A pool robot's handle has two hollow arms joined by a float bar. Design the inner half of an arm, which ties pivot, arm and bar together. Datum: pivot axis for height, robot's mid-plane for x; handle upright, mm.

- Outer half: 44 wide, height -26 to 235, round below, top corners 13, wall 2.5. Its rim lies on a 1402.5 radius, farthest out (x 221) at height 96. Bosses for 3.5 screws at heights 101 and 212 end 1 outboard of the rim; a 14 boss ends at x 224 on the pivot axis. A 4 mm vent lies at height 225.
- Pivot: spline x 206 to 221, 15.1 over, 12.5 root, seven grooves 2.7 wide at 45° pitch, none at the top. These sizes are at x 206; 0.6° draft a side brings it to 14.8 over at x 221; 4.2 screw from outside.
- Bar: two halves that close from front and rear. Its end, at x 203, has an opening 24.5 deep and 36.7 high, centred at height 212. Two posts, 8.5 thick at the bar's outer walls and 8 in the middle, cross it at x 191, heights 203 and 221.

Loads: 20 N m at the spline, 100 N lift. It floods, and sees sun. We need 40,000 yearly.

Twenty newton metres must pass from the spline into the arm, so the socket decides this part. I put a 21 mm collar round the spline over its whole length. At its slimmer end, just behind the lead-in, about 20.6 mm outside and 15.3 inside, the twist gives some 17 MPa in shear, which ASA can bear. ASA also stands the sun.

The plate is 2.5 mm thick and follows the arm's bow. A lip inside the arm's wall locates it, so the screws only clamp.

For the bar I mould a hollow tenon that reaches in to x 183. It narrows from 24.7 x 36.7 mm at its root to 24 x 36 at its tip, which is draft only: the bar's halves close round it from front and rear, so it needs no lead-in. Two cross holes of 8.6 mm take the bar's posts, so the lift goes through the posts and not through screw threads.

The missing ridge at the top of the socket lets the arm go on one way only. A 5 mm hole near the foot drains it.

The part in CadQuery (millimetres):

```python
"""Arm cover, drawn in its place on the right arm. X is measured from the robot's mid-plane, Z from the ground: the pivot's axis lies at z 194."""

import math
import cadquery as cq

DRAFT, LEAN = 1.0, 0.6  # usual draft; least draft, on deep walls and in bores
THIN = 2.5
CLEAR = {2.9: 3.2, 3: 3.4, 3.5: 3.9, 4: 4.5, 4.2: 4.6}
PIVOT_Z = 194
ARM_X = 218.5
ARM_BOW_R = 1400
ARM_BOW_Z = 290
ARM_W = 44
ARM_CORNER = 13
ARM_Z, ARM_TOP, ARM_SCREW_Z = 168, 429, 295
TENON_X, TENON_W, TENON_H, TENON_Z, TENON_POST_X, TENON_PITCH = 183, 24, 36, 406, 191, 18
ARM_DRAIN_Z = 178
DRAIN_D = 5
SPLINE_X = 206
PIVOT_END_X = 221
COLLAR_D = 21
SPLINES, SPLINE_D, SPLINE_ROOT, SPLINE_W = 8, 15.1, 12.5, 2.7
SIDES = (-1, 1)
TENON_POSTS = [TENON_Z + s * TENON_PITCH / 2 for s in SIDES]


def slope(angle):
    return math.tan(math.radians(angle))


def outward(x, z):
    """A workplane that faces +X."""
    return cq.Workplane("YZ", origin=(x, 0, z))


def inward(x, z):
    """A workplane that faces -X, with its own x up."""
    return cq.Workplane("ZY", origin=(x, 0, z))


def oblong(width, height, r):
    return cq.Sketch().rect(width, height).vertices().fillet(r)


def bow(out):
    """All that lies inboard of the arm's bowed inner face, moved out by so much."""
    r, reach = ARM_BOW_R + out, 200
    x = ARM_X - ARM_BOW_R + math.sqrt(r * r - reach * reach)
    return (
        cq.Workplane("XZ")
        .moveTo(x, ARM_BOW_Z - reach)
        .threePointArc((ARM_X + out, ARM_BOW_Z), (x, ARM_BOW_Z + reach))
        .lineTo(120, ARM_BOW_Z + reach)
        .lineTo(120, ARM_BOW_Z - reach)
        .close()
        .extrude(80, both=True)
    )


def bow_x(z, out=0):
    return ARM_X - ARM_BOW_R + math.sqrt((ARM_BOW_R + out) ** 2 - (z - ARM_BOW_Z) ** 2)


def arm_block(inset):
    """The arm's outline, moved in by so much, as a block through the cover."""
    plan = (
        cq.Sketch()
        .rect(ARM_W - 2 * inset, ARM_TOP - ARM_Z - 2 * inset)
        .vertices("<Y")
        .fillet(ARM_W / 2 - 0.5 - inset)
        .reset()
        .vertices(">Y")
        .fillet(ARM_CORNER - inset)
        .reset()
    )
    return outward(208, (ARM_Z + ARM_TOP) / 2).placeSketch(plan).extrude(20)


def splined(x, more):
    """The section of the pivot's end. The groove at the top is left out, so that an arm fits one way only."""
    r, root, half = SPLINE_D / 2 + more, SPLINE_ROOT / 2 + more, SPLINE_W / 2 - more
    rim = math.sqrt(r * r - half * half)
    step = 360 / SPLINES

    def turned(u, v, angle):
        c, s = math.cos(math.radians(angle)), math.sin(math.radians(angle))
        return (u * c - v * s, u * s + v * c)

    plane = cq.Plane(origin=(x, 0, PIVOT_Z), xDir=(0, 0, 1), normal=(1, 0, 0))
    section = cq.Workplane(plane).moveTo(*turned(rim, -half, step))
    for k in range(1, SPLINES):
        angle = k * step
        following = angle + (step if k < SPLINES - 1 else 2 * step)
        section = (
            section.lineTo(*turned(root, -half, angle))
            .lineTo(*turned(root, half, angle))
            .lineTo(*turned(rim, half, angle))
            .threePointArc(turned(r, 0, (angle + following) / 2), turned(rim, -half, following))
        )
    return section.close().val()


def spline(more):
    """Along X, with draft toward its end."""
    taper = (PIVOT_END_X - SPLINE_X) * slope(LEAN)
    return cq.Workplane(obj=cq.Solid.makeLoft([splined(SPLINE_X, more), splined(PIVOT_END_X, more - taper)], True))


def arm_cover_pockets():
    """What is open toward the middle of the robot: the tenon's hollow, the pivot's socket, the screw holes and the drain."""
    hollow = (
        outward(TENON_X, TENON_Z)
        .placeSketch(oblong(TENON_W - 4, TENON_H - 4, 2))
        .extrude(bow_x(TENON_Z) - TENON_X, taper=LEAN)
    )
    lead_in = outward(SPLINE_X, PIVOT_Z).circle((SPLINE_ROOT + 0.8) / 2 + 1.5).extrude(1.8, taper=45)
    drain = outward(bow_x(ARM_DRAIN_Z) - 1, ARM_DRAIN_Z).circle(DRAIN_D / 2).extrude(THIN + 2, taper=DRAFT)
    recess = inward(bow_x(ARM_SCREW_Z) + 1, ARM_SCREW_Z).circle(7.4 / 2).extrude(4)
    holes = [
        outward(SPLINE_X, z).circle(CLEAR[d] / 2).extrude(24)
        for z, d in ((PIVOT_Z, 4.2), (ARM_SCREW_Z, 3.5), (TENON_Z, 3.5))
    ]
    return [hollow, spline(0.08), lead_in, drain, recess, *holes]


def make_arm_cover():
    cover = arm_block(0.2).intersect(bow(THIN))
    lip = arm_block(THIN + 0.45).cut(arm_block(THIN + 2)).intersect(bow(THIN + 2))
    cover = cover.union(lip).cut(bow(0))

    tenon = (
        inward(217, TENON_Z)
        .placeSketch(oblong(TENON_H + 0.7, TENON_W + 0.7, 4))
        .extrude(217 - TENON_X, taper=LEAN)
        .intersect(bow(THIN / 2))
    )
    cover = cover.union(tenon)
    for z in (ARM_SCREW_Z, TENON_Z):
        cover = cover.union(outward(bow_x(z) + 0.8, z).circle(11 / 2).extrude(THIN + 0.2))

    hub = bow_x(PIVOT_Z) + THIN / 2
    cover = cover.union(inward(hub, PIVOT_Z).circle(COLLAR_D / 2).extrude(hub - SPLINE_X, taper=DRAFT))
    cover = cover.union(outward(hub, PIVOT_Z).circle(COLLAR_D / 2).extrude(PIVOT_END_X + 3 - hub, taper=DRAFT))

    for pocket in arm_cover_pockets():
        cover = cover.cut(pocket)
    tenon_holes = (
        cq.Workplane("XZ")
        .pushPoints([(TENON_POST_X, z) for z in TENON_POSTS])
        .circle(8.6 / 2)
        .extrude(20, both=True)
    )
    return cover.cut(tenon_holes)


result = make_arm_cover()
```
